Inside a relay's coil, one piece leads the flux from the frame to a hinged armature and holds the bobbin in place. Taking the frame's inner face as datum, the frame is 2 mm thick with a 6.4 mm hole, the bobbin is 18.2 long with an 8.2 bore, and the armature's shim lands squarely 19.9 in front. Behind the datum there is room for 3.0 mm in all. The open gap is 0.79 mm and 24 µWb must cross it, with as much pull as the coil's ampere-turns can give; the joint to the frame must be permanent and tight. We make 500,000 a year and can't anneal.

At a given gap and current the pull grows with the pole's area, so the core ends in a 10.5 mm head on an 8 mm shank. Its flat face is 77 mm², against 50 for the bare shank. The head also traps the bobbin against the frame.

The shape suits cold heading from C10C wire, which wastes no steel at this volume; it is then nickel plated. The shank carries about 0.5 T, so steel that isn't annealed is far from saturation here.

At the rear a 6.4 mm tenon passes through the frame and leaves a 0.8 mm shoulder to seat on. The tenon is hollow, 4.6 mm inside, so its 0.9 mm wall can be rolled over to a ring of 7.6 mm. The ring stands only 0.6 mm behind the frame, 2.6 mm from the datum, and needs no nut or thread.

CAD program (CadQuery, mm):

```python
"""Core. Along z from the shoulder. The hollow tenon is rolled over behind the frame."""

import cadquery as cq

CORNER_R = 0.3
FRAME_T = 2
FRAME_Y = -13.5
HINGE_Y = 6.5
RING_D = 7.6
RING_H = 0.6
HOLLOW_D = 4.6
HOLLOW_L, HOLLOW_CONE, HOLLOW_FLAT = 1.9, 1, 1.2
CORE_D, CORE_HEAD_D, CORE_HEAD_H, TENON_D = 8, 10.5, 1.7, 6.4
SHIM_T = 0.1
BOBBIN_L = HINGE_Y - SHIM_T - CORE_HEAD_H - FRAME_Y

length, end = BOBBIN_L + CORE_HEAD_H, -FRAME_T - RING_H
floor = end + HOLLOW_L + HOLLOW_CONE
core = (
    cq.Workplane("XZ")
    .polyline([
        (0, floor), (HOLLOW_FLAT / 2, floor), (HOLLOW_D / 2, end + HOLLOW_L), (HOLLOW_D / 2, end), (RING_D / 2, end),
        (RING_D / 2, -FRAME_T), (TENON_D / 2, -FRAME_T), (TENON_D / 2, 0), (CORE_D / 2, 0), (CORE_D / 2, BOBBIN_L),
        (CORE_HEAD_D / 2, BOBBIN_L), (CORE_HEAD_D / 2, length), (0, length),
    ])
    .close()
    .revolve(360, (0, 0), (0, 1))
    .faces("<Z").edges().fillet(RING_H - 0.1)
    .edges(cq.selectors.RadiusNthSelector(-1)).fillet(CORNER_R)
)

result = core
```
